Please design the insulation between a warm chocolate tank and the outer wall that the operator leans against. The tank's front plate is flat and upright, 646 mm wide, and reaches from the rim to 184 mm below it. Chocolate at 32 °C lies behind it from 45 to 610 mm, measured from the housing's infeed end. The outer wall's inner face stands 28.5 mm in front of the plate. At the rim the gap is closed by that wall's folded lip, 1.5 mm thick. It is open from below, and that is the only way in once the housing is welded. The feet of the housing's end walls are folded inward there, and leave it open from 38 to 612 mm. The room is at 18 to 20 °C. The piece bears no load and never touches food. 40 a year.

A plain slab does this, laser cut from 20 mm foam sheet and stuck to the tank's plate. Over 0.1 m² and 14 K, foam of 0.04 W/mK loses 0.04 / 0.02 × 0.1 × 14 = 2.8 W, which the tank's heating won't notice.

The gap is 28.5 mm. Filling it would make the slab drag on the outer wall as it is pushed up from below with glue on its back; 20 mm leaves 8.5 mm to steer it.

It is 566 mm long, from 42 to 608 mm, which covers the chocolate's width to within 2 mm and passes between the end walls' feet with 4 mm to spare at each end. Its lower edge is level with the plate's, and its top stops 8 mm under the rim, so it clears the folded lip.

CAD program (CadQuery, mm):

```python
"""Front insulation.

x runs from the tank's plate toward the operator, y from the housing's infeed end, z up from the room's floor.
"""

import cadquery as cq

SIDE = 650
RIM_Z = 865
TANK_FLOOR = 689
LAGGING_T, LAGGING_INSET = (10, 20), 42  # thickness under the tank (another slab) and before it; distance from the housing's ends

result = cq.Workplane("XY", origin=(0, LAGGING_INSET, TANK_FLOOR - 8)).box(
    LAGGING_T[1], SIDE - 2 * LAGGING_INSET, RIM_Z - TANK_FLOOR, centered=False
)
```
